A robot's column turns ±185°, more than once round, and must still meet a hard stop at ±187°. This loose piece on the fixed base passes the stop on from a dog on the column to two buffers. Datum: the column's axis; heights in mm above a greased ledge on the base.

- The base's neck, 346 diameter, rises from the ledge.
- The column's underside closes the space at 17.
- Dog on the column: radius 223 to 244, ±5° wide, reaching down to 1. With the arm at zero it stands opposite this piece's middle position.
- Buffers: 90 diameter, at radius 295 and ±36.8° from the middle position, from 12 below the ledge to 28 above it.
- Peak torque on the stop: 7.8 kNm.
- 20 a year.

The dog must pass its starting point once and only then be stopped. A ring with one tab does that: the dog pushes the tab up to 20° aside, until the tab meets a buffer.

With the buffers given, the tab's half width follows: 187 − 180 + 5 + 8 = 20°, and 20 + 8 + 8.8 = 36.8°. So it is ±8° wide, and it reaches to radius 315, past the buffers' centres.

The ring is flat, so it is laser cut from 15 mm mild steel. That leaves 2 mm of height to spare. Its 346.5 mm bore turns easily on the neck, and its 436 mm outside passes 5 mm inside the dog.

At the buffer 7.8 kNm is 26 kN. Just outside the dog, where the tab is 68 mm wide, this bends it with about 117 MPa, half the yield. The tab's corners and roots are rounded to 4 mm.

The part in FreeCAD (millimetres):

```python
"""Drag ring."""

import math
import FreeCAD as App
import Part
from FreeCAD import Vector

Z = Vector(0, 0, 1)


def on_circle(pitch_d, angles):
    return [Vector(pitch_d / 2 * math.cos(math.radians(a)), pitch_d / 2 * math.sin(math.radians(a)), 0) for a in angles]


DRAG_RING = (346.5, 436, 15)
DRAG_TAB = (315, 8)


def sector(r0, r1, half):
    """Part of a ring, half degrees to each side of +X."""
    inner = on_circle(2 * r0, (half, 0, -half))
    outer = on_circle(2 * r1, (-half, 0, half))
    return Part.Face(Part.Wire([
        Part.Arc(*outer).toShape(),
        Part.LineSegment(outer[-1], inner[0]).toShape(),
        Part.Arc(*inner).toShape(),
        Part.LineSegment(inner[-1], outer[0]).toShape(),
    ]))


bore, outside, t = DRAG_RING
ring = Part.makeCylinder(outside / 2, t)
ring = ring.fuse(sector(bore / 2, *DRAG_TAB).extrude(Z * t)).removeSplitter()
ring = ring.makeFillet(4, [e for e in ring.Edges if e.BoundBox.ZLength > t / 2 and abs(e.CenterOfMass.y) > 1])
ring = ring.cut(Part.makeCylinder(bore / 2, t))

result = ring
Part.show(result)
```
